The base of a window robot carries everything inside it. Datum: glass z = 0, fan axis x = y = 0, mm. 100,000 a year.

- Top cover: 282 x 138 stadium rim at z 28; 2.9 screws at (±41, ±114.5), (±58, 0), bosses ending at z 36.
- Hub bearings 21 x 5 at (0, ±73.5), z 19-24; air at 2.8 kPa suction rises round them. Seals, bore 48, lie beneath on z 16.
- Two drives, half a turn apart. Gear case on z 24: 2.2 screws (0, 92), (-7, 48.45), 3 mm dowel (6, 48.45). Motor 27.7 across, x 19.5-57.3, y 48.45, z 33; plate 16 x 1.5 at x 18-19.5; two 1.3 mm wires leave at x 58.7, toward y = 0.
- Inner cover, z 26, over a 1.5 mm foam gasket: 2.9 screws (±25, ±96), ±(45, 71), ±(45, 25); 4 mm dowels (32, 83), (-32, -78); pressure tap of the suction room (-33, 52).
- Main board, z 44.5: 2.9 screws (-43, 69), (±32, 106), (40, 80). Side board, z 26: 2.2 screws (-53, 20), (-53, 57); receiver looks down at (-53, 12).
- Battery 29 x 29 x 54 at (45.5, -54).
- 4 mm safety rope enters at (0, -131.5), z 43.
- Loads: 55 N down, 1.5 N m per hub. Flame class V-0.

So many seats must agree with each other that one moulding carries them all. Injection-moulded ABS V0 meets the flame class. The piece is a 2 mm tray with its floor at z 16-18, and its sides lean 7°.

- **Hubs:** the bearing seats are 20.9 mm, 0.1 mm under the bearing, for a press fit. Six ribs brace each boss, and six ports round it let the air up inside the seal.
- **Suction room:** a wall up to z 25 encloses both drives. It leaves 1 mm under the inner cover for a squeezed gasket, and has a notch for each motor's wires.
- **Drives:** two slotted posts hold each motor plate against turning, with 0.3 mm of float each way along the shaft. A saddle carries the can's far end.
- **Rope:** the knot pulls against the 3 mm roof of a 13 mm well, open from below. A neck reaches up to z 42.8, so a new rope can be threaded from outside.
- **Posts:** the cover's and main board's posts are cored from below, which avoids thick plastic.

CAD program (FreeCAD, mm):

```python
"""Chassis."""

import math
import FreeCAD as App
import Part
from FreeCAD import Vector

WALL = 2.0
DISC_Y = 73.5  # each disc axis from the fan axis
PILOT, CLEAR, BOSS = 2.3, 3.3, 6.4  # for 2.9 thread-forming screws
SMALL_PILOT = 1.7
SMALL_BOSS = 5.0
Z_SEAM = 28.0
ROPE_Y, ROPE_D = -131.5, 4.0
Z_FAIRLEAD = 43.0
Z_UNDER = 16.0
Z_FLOOR = Z_UNDER + WALL
TRAY_HALF_W, TRAY_HALF_L, TRAY_DRAFT, TRAY_BLEND, LIP_H = 68.7, 140.7, 7.0, 5.0, 2.5
Z_CURB = 25.0
Z_DECK = 26.0
ROOM_HALF, BAY_HALF, BAY_END, TAP_X, TAP_Y = 25.0, 15.0, 61.0, -33.0, 52.0
AIR_PORTS, AIR_R = 6, (14.5, 21.5)
Z_PILLAR = 36.0
WELL_Y = -128.5
WELL_D = 13.0
Z_KNOT = 35.0
Z_ANCHOR = 38.0
PILLARS = [(s * x, y) for s in (1, -1) for x, y in ((41.0, 114.5), (58.0, 0.0), (41.0, -114.5))]
LUGS = [(s * x, s * y) for s in (1, -1) for x, y in ((-25.0, 96.0), (25.0, 96.0), (45.0, 71.0), (45.0, 25.0))]
DOWELS, DOWEL_D, Z_DOWEL = [(32.0, 83.0), (-32.0, -78.0)], 4.0, 33.5  # one beside each hub; they enter the inner cover before the hubs' upper bearings do
WIRE_X = 58.7
WIRE_NOTCH = (3.0, 1.6)
MODULE = 0.7
TEETH = 60
MESH_PLAY = 0.05
WORM_PITCH_D = 8.0
CENTRES = (MODULE * TEETH + WORM_PITCH_D) / 2 + MESH_PLAY
WORM_Y, Z_WORM = DISC_Y - CENTRES, 33.0
MOTOR_X = 19.5
MOTOR_D = 27.7
MOTOR_L = 37.8
PLATE_T, PLATE_HALF, MOTOR_FLOAT, CRADLE_X = 1.5, 8.0, 0.3, 48.0  # the motor floats each way along its axis, so its bushes take no thrust
HUB_BEARING = (12, 21, 5)
HUB_SEAT = HUB_BEARING[1] - 0.1
Z_HUB_BEARING = 19.0
HUB_BOSS_D = HUB_SEAT + 4.4
Z_CASE = Z_HUB_BEARING + HUB_BEARING[2]
CASE_T = 1.7
CASE_SCREWS, CASE_DOWEL, CASE_DOWEL_D = [(0.0, DISC_Y + 18.5), (-7.0, WORM_Y)], (6.0, WORM_Y), 3.0
SEAL_R = 24.0
Z_MAIN = 44.5
MAIN_POSTS = [(-43.0, 69.0), (-32.0, 106.0), (32.0, 106.0), (40.0, 80.0)]
SIDE_X = -53.0
Z_SIDE = 26.0
SIDE_POSTS, SIDE_EYE = [(SIDE_X, 20.0), (SIDE_X, 57.0)], (SIDE_X, 12.0)
BATTERY_X = 45.5
BATTERY_Y = -54.0
BATTERY_W = 29.0
BATTERY_L = 54.0
ORIGIN, UP = Vector(0, 0, 0), Vector(0, 0, 1)


def tan(degrees):
    return math.tan(math.radians(degrees))


def at(points, *shapes):
    """A copy of each shape at each point (x, y)."""
    return [s.translated(Vector(x, y, 0)) for x, y in points for s in shapes]


def both_ends(shapes):
    """The shapes at the +y end, and again half a turn on at the -y end."""
    return shapes + [s.rotated(ORIGIN, UP, 180) for s in shapes]


def spokes(shape):
    """A copy of the shape on each of the chassis' spokes round a hub."""
    return [shape.rotated(ORIGIN, UP, 30 + i * 360 / AIR_PORTS) for i in range(AIR_PORTS)]


def peg(d, root, tip, draft=1.0):
    """A boss or a cored hole along z: d across at its root, drafted toward its tip."""
    high, base, way = abs(tip - root), Vector(0, 0, root), Vector(0, 0, tip - root)
    if draft:
        return Part.makeCone(d / 2, d / 2 - high * tan(draft), high, base, way)
    return Part.makeCylinder(d / 2, high, base, way)


def rib(x, y, root, tip, draft=0.6):
    """A rib along z, x by y at its root."""
    high = abs(tip - root)
    x, y, slope = x / 2, y / 2, high * tan(draft)
    wedge = Part.makeWedge(-x, 0, -y, slope - y, slope - x, x, high, y, y - slope, x - slope)
    return wedge.rotated(ORIGIN, Vector(1, 0, 0), 90 if tip > root else -90).translated(Vector(0, 0, root))


def turned(*points):
    """The points (r, z), revolved about z."""
    profile = [Vector(r, 0, z) for r, z in points]
    return Part.Face(Part.makePolygon(profile + profile[:1])).revolve(ORIGIN, UP, 360)


def outline(corners, z):
    """A wire at z through square corners (x, y, radius)."""
    points = [Vector(x, y, z) for x, y, r in corners]
    arcs = []
    for i, (x, y, r) in enumerate(corners):
        p = points[i]
        back = (points[i - 1] - p).normalize() * r
        on = (points[(i + 1) % len(points)] - p).normalize() * r
        arcs.append((p + back, p + (back + on) * (1 - math.sqrt(0.5)), p + on))
    edges = []
    for i, arc in enumerate(arcs):
        edges.append(Part.LineSegment(arcs[i - 1][2], arc[0]).toShape())
        edges.append(Part.Arc(*arc).toShape())
    return Part.Wire(edges)


def slot(half_l, half_w, z):
    """A wire at z round a slot along y."""
    c = half_l - half_w
    a, b = Vector(half_w, -c, z), Vector(half_w, c, z)
    d, e = Vector(-half_w, c, z), Vector(-half_w, -c, z)
    return Part.Wire([
        Part.LineSegment(a, b).toShape(),
        Part.Arc(b, Vector(0, half_l, z), d).toShape(),
        Part.LineSegment(d, e).toShape(),
        Part.Arc(e, Vector(0, -half_l, z), a).toShape(),
    ])


def drafted_slot(half_l, half_w, root, tip, draft):
    """A solid slot along y, drafted from its root toward its tip."""
    slope = abs(tip - root) * tan(draft)
    return Part.makeLoft([slot(half_l, half_w, root), slot(half_l - slope, half_w - slope, tip)], True, True)


def room_corners(grow):
    """The suction room in plan, grown outward: both gear rooms, both motor bays and the pressure tap's bay."""
    x, y = ROOM_HALF + grow, DISC_Y + ROOM_HALF + grow
    end, near, far = BAY_END + grow, WORM_Y - BAY_HALF - grow, WORM_Y + BAY_HALF + grow
    big, small, hollow = ROOM_HALF - 1 + grow, 2 + grow, 6 - grow
    side = [(x, -y, big), (x, near, hollow), (end, near, small), (end, far, small), (x, far, hollow), (x, y, big)]
    other = [(-a, -b, r) for a, b, r in side]
    tip, high, low = TAP_X - 3 - grow, TAP_Y + 4 + grow, TAP_Y - 4 - grow
    return side + other[:1] + [(-x, high, hollow), (tip, high, small + 1), (tip, low, small + 1), (-x, low, hollow)] + other[1:]


def air_ports(root, tip):
    """The openings round one hub, between the chassis' spokes."""
    high, base = tip - root, Vector(0, 0, root)
    ring = Part.makeCylinder(AIR_R[1], high, base).cut(Part.makeCylinder(AIR_R[0], high, base))
    ring = ring.rotated(ORIGIN, UP, 30)  # the seams lie in a spoke
    spoke = Part.makeBox(12, 6.5, high, Vector(sum(AIR_R) / 2 - 6, -3.25, root))
    ports = ring.cut(spokes(spoke)).Solids
    return [port.makeFillet(1.5, [e for e in port.Edges if e.BoundBox.ZLength > high / 2]) for port in ports]


def tray(t):
    """The chassis' outer shape, t inside its outer face."""
    bottom = Z_UNDER + t
    body = drafted_slot(TRAY_HALF_L - t, TRAY_HALF_W - t, Z_SEAM, bottom, TRAY_DRAFT)
    return body.makeFillet(TRAY_BLEND - t, [e for e in body.Edges if e.CenterOfMass.z < bottom + 0.01])


def chassis_pockets():
    """What is cored from below: the screw wells, the rope's knot room and the board posts."""
    wells = at(PILLARS, peg(6.9, Z_UNDER - 1, Z_PILLAR - WALL))
    posts = at(MAIN_POSTS, peg(3.6, Z_UNDER - 1, Z_MAIN - 11))
    return wells + posts + at([(0, WELL_Y)], peg(WELL_D, Z_UNDER, Z_KNOT, 0.6))


def drive_cradle():
    """On the chassis' floor for one drive: the slots of the motor plate, the saddle of the can, and the gear case's posts and dowel."""
    plate, top = MOTOR_X - PLATE_T / 2, Z_CASE - 0.3
    holders = at([(plate, WORM_Y + s * (PLATE_HALF - 0.2)) for s in (1, -1)], rib(PLATE_T + 4, 4.4, Z_FLOOR, top))
    groove = at([(plate, WORM_Y)], rib(PLATE_T + 2 * MOTOR_FLOAT + 0.1, 2 * PLATE_HALF + 0.25, top, Z_FLOOR))
    saddle = at([(CRADLE_X, WORM_Y)], rib(1.6, 2 * BAY_HALF + 3, Z_FLOOR, Z_CURB - 1))
    can = Part.makeCylinder(MOTOR_D / 2 + 0.03, MOTOR_L, Vector(MOTOR_X - MOTOR_FLOAT, WORM_Y, Z_WORM), Vector(1, 0, 0))
    parts = [h.cut(groove).cut(can) for h in holders] + [s.cut(can) for s in saddle]
    parts += at(CASE_SCREWS, peg(SMALL_BOSS, Z_FLOOR, Z_CASE))
    r = CASE_DOWEL_D / 2
    parts += at([CASE_DOWEL], turned((0, Z_FLOOR), (r + 0.7, Z_FLOOR), (r + 0.6, Z_CASE), (r, Z_CASE), (r, Z_CASE + CASE_T), (r - 0.5, Z_CASE + CASE_T + 1), (0, Z_CASE + CASE_T + 1)))
    return parts


body = tray(0).cut(tray(WALL))

# lip that locates the cover
lip = drafted_slot(TRAY_HALF_L - WALL / 2 + 0.05, TRAY_HALF_W - WALL / 2 + 0.05, Z_SEAM, Z_SEAM + LIP_H, 1)
lip = lip.cut(Part.Face(slot(TRAY_HALF_L - WALL, TRAY_HALF_W - WALL, Z_SEAM)).extrude(Vector(0, 0, LIP_H)))
body = body.fuse(lip)

# wall of the suction room, with a notch for each motor's wires
outer, inner = [
    Part.makeLoft([outline(room_corners(foot), Z_FLOOR), outline(room_corners(top), Z_CURB)], True, True)
    for foot, top in ((3, 2.9), (1, 1.1))
]
notch = Part.makeBox(WIRE_NOTCH[0], 4, WIRE_NOTCH[1], Vector(WIRE_X - WIRE_NOTCH[0] / 2, WORM_Y - BAY_HALF - 4, Z_CURB - WIRE_NOTCH[1]))
room = outer.cut(inner).cut(both_ends([notch]))
body = body.fuse(room)
body = body.fuse(both_ends(drive_cradle()))

# hub bearing seats, air ports and the rings that centre the lip seals
seat, top = HUB_SEAT / 2, Z_CASE
hub = [peg(HUB_BOSS_D, Z_FLOOR, top)]
hub += spokes(rib(7, 1.6, Z_FLOOR, top - 2).translated(Vector(seat + 4.5, 0, 0)))
hub.append(turned((SEAL_R - 1.5, Z_UNDER), (SEAL_R - 1.3, Z_UNDER - 0.8), (SEAL_R - 0.2, Z_UNDER - 0.8), (SEAL_R, Z_UNDER)))
bore = turned((0, Z_UNDER), (seat - 1.3, Z_UNDER), (seat - 1.3, Z_HUB_BEARING), (seat, Z_HUB_BEARING), (seat, top - 0.5), (seat + 0.4, top), (0, top))
body = body.fuse(both_ends(at([(0, DISC_Y)], *hub)))
body = body.cut(both_ends(at([(0, DISC_Y)], bore, *air_ports(Z_UNDER, Z_FLOOR))))
body = body.cut(both_ends(at(CASE_SCREWS, peg(SMALL_PILOT + 0.1, Z_CASE, Z_FLOOR, 0.5))))

# pillars for the cover's screws, posts and dowels for the inner cover, posts for the boards, rope anchor, battery cradle
body = body.fuse(at(PILLARS, peg(10.6, Z_FLOOR, Z_PILLAR + 1)))
body = body.cut(at(PILLARS, peg(BOSS + 0.4, Z_PILLAR + 1, Z_PILLAR, 20)))
body = body.cut(at(PILLARS, peg(CLEAR, Z_PILLAR, Z_PILLAR - WALL, 0)))

body = body.fuse(at(LUGS, peg(BOSS - 0.2, Z_FLOOR, Z_DECK)))
body = body.cut(at(LUGS, peg(PILOT + 0.1, Z_DECK, Z_FLOOR - 0.5, 0.5)))

for x, y in DOWELS:  # each is tied to the suction room's wall
    r = DOWEL_D / 2
    dowel = turned((0, Z_FLOOR), (r + 0.1, Z_FLOOR), (r, Z_DECK), (r, Z_DECK + WALL), (r - 0.8, Z_DOWEL), (0, Z_DOWEL))
    tie = rib(5.2, 1.4, Z_FLOOR, Z_CURB - 1).translated(Vector(math.copysign(3.2, -x), 0, 0))
    body = body.fuse(at([(x, y)], dowel, tie))

body = body.fuse(at(MAIN_POSTS, peg(BOSS + 0.6, Z_FLOOR, Z_MAIN)))
body = body.cut(at(MAIN_POSTS, peg(PILOT + 0.1, Z_MAIN, Z_MAIN - 9, 0.5)))

body = body.fuse(at(SIDE_POSTS, peg(SMALL_BOSS, Z_FLOOR, Z_SIDE)))
body = body.cut(at(SIDE_POSTS, peg(SMALL_PILOT + 0.1, Z_SIDE, Z_FLOOR, 0.5)))
body = body.cut(at([SIDE_EYE], peg(6, Z_FLOOR, Z_UNDER, 0)))

# the anchor's ribs run to the rim and to the suction room's wall
across, along = at(
    [(0, WELL_Y)],
    rib(TRAY_HALF_W + 4, 1.4, Z_FLOOR - 1, Z_CURB - 1),
    rib(1.4, 2 * (-WELL_Y - DISC_Y - ROOM_HALF - 2), Z_FLOOR - 1, Z_CURB - 1),
)
body = body.fuse(across.fuse(along).common(tray(WALL / 2)))
body = body.fuse(at([(0, WELL_Y)], peg(WELL_D + 2 * WALL, Z_FLOOR - 0.5, Z_ANCHOR, 0.6)))

# a neck reaches up to the cover's fairlead, so that a new rope can be threaded from outside
r, top = ROPE_D / 2 + 0.5, Z_FAIRLEAD - 0.2
body = body.fuse(at([(0, ROPE_Y)], peg(2 * (r + WALL), Z_ANCHOR, top)))
body = body.cut(at([(0, ROPE_Y)], turned((0, Z_KNOT), (r + 0.6, Z_KNOT), (r, Z_KNOT + 0.8), (r + 0.1, top - 0.8), (r + 0.8, top), (0, top))))

battery = at([(BATTERY_X, BATTERY_Y + s * (BATTERY_L + 2.2) / 2) for s in (1, -1)], rib(16, 1.6, Z_FLOOR, Z_FLOOR + 7))
battery += at([(BATTERY_X + BATTERY_W / 2 + 1.1, BATTERY_Y)], rib(1.6, 26, Z_FLOOR, Z_FLOOR + 9))
body = body.fuse(battery)
body = body.cut(chassis_pockets())

result = body.removeSplitter()
Part.show(result)
```
